Robot hand, two opposed jaws, driven together by one screw. Twenty jaws a year; the same piece must serve on either side.

- Each jaw turns on a 6.03 mm steel post, 14 mm from the hand's centreline, in a slot 8.2 mm wide.
- A 3 mm pin on the screw's nut moves it. The pin lies 8.5 mm from the post toward the centreline, and travels only parallel to that line, from 2.0 behind the post to 2.6 ahead of it, counted where the jaw is 13° open.
- Swing: 30° from shut.
- It carries a glued rubber pad, 30 long, 8 wide and 4 thick in the middle. Shut pads must hold a 30 mm handle, and the tips should then almost meet.
- Reach ahead of the post: at least 95 mm.
- Peak forces: 175 N at the pin, 27 N at the pad.

A flat jaw can simply be turned over for the other side, so it is milled from 8 mm 6061-T6 plate, with 0.2 mm of play in the slot, and anodised.

Round the post it has a 15 mm hub with a hole reamed to 6.08. A short tail points to the centreline. Since the pin moves straight while the jaw swings, its distance from the post changes from 8.5 to 8.9, and a 3.1 mm slot, open at the tail's end, lets it slide. Each prong is 2.95 thick and sees about 175 × 2.4 / 11.6 = 36 MPa.

The finger bows outward and comes back in at its tip, 113 mm ahead of the post. In the bow, a straight face 33 long takes the pad. Shut empty, the face stands about 17.6 from the centreline, which leaves 13.6 beside the pad, 1.4 less than half the 30 mm handle. A face 1.5 further out would leave 15, which only touches the handle and doesn't hold it: the pin is then at the end of its travel, and the slot's play of 0.05 to a side lets each pad back by 0.05 × 55.5 / 8.7 = 0.3. Here that play still leaves 1.4 - 0.3 = 1.1 for squeezing the rubber. Shut empty, the tips almost meet, 0.4 apart; round the handle they stand about 0.4 + 2 × 1.4 × 109 / 55.5 = 6 apart, too narrow for it to slip out.

CAD program (CadQuery, mm):

```python
"""Jaw. Flat, with its pivot at the origin; the nut's pin runs in the slot of its tail.

Drawn 13 degrees open: x points away from the hand's centreline, and y ahead.
"""

import cadquery as cq

JAW_T = 8
JAW_OUTLINE = [(7, -4), (16, 5), (32, 26), (37, 76), (13, 113), (11, 109), (18.5, 70), (13.5, 37), (-1, 15), (-6, 4.5)]
JAW_HUB_R, JAW_POST_D, JAW_LEVER, JAW_TAIL, JAW_PIN = 7.5, 6, 8.5, (10.5, 9), (3, 18)

hub = cq.Workplane("XY").circle(JAW_HUB_R).extrude(JAW_T)
tail = cq.Workplane("XY").center(-JAW_TAIL[0] / 2, 0).rect(*JAW_TAIL).extrude(JAW_T)
slot = (
    cq.Workplane("XY")
    .center(-JAW_TAIL[0], 0)
    .slot2D(2 * (JAW_TAIL[0] - JAW_LEVER) + 1 + JAW_PIN[0] + 0.1, JAW_PIN[0] + 0.1)
    .extrude(JAW_T)
)

jaw = (
    cq.Workplane("XY")
    .polyline(JAW_OUTLINE)
    .close()
    .extrude(JAW_T)
    .edges("|Z")
    .filter(lambda e: e.Center().y > 12)
    .fillet(0.8)
    .union(hub.union(tail))
    .cut(slot)
    .faces(">Z")
    .workplane(origin=(0, 0, JAW_T))
    .hole(JAW_POST_D + 0.08)
)

result = jaw
```
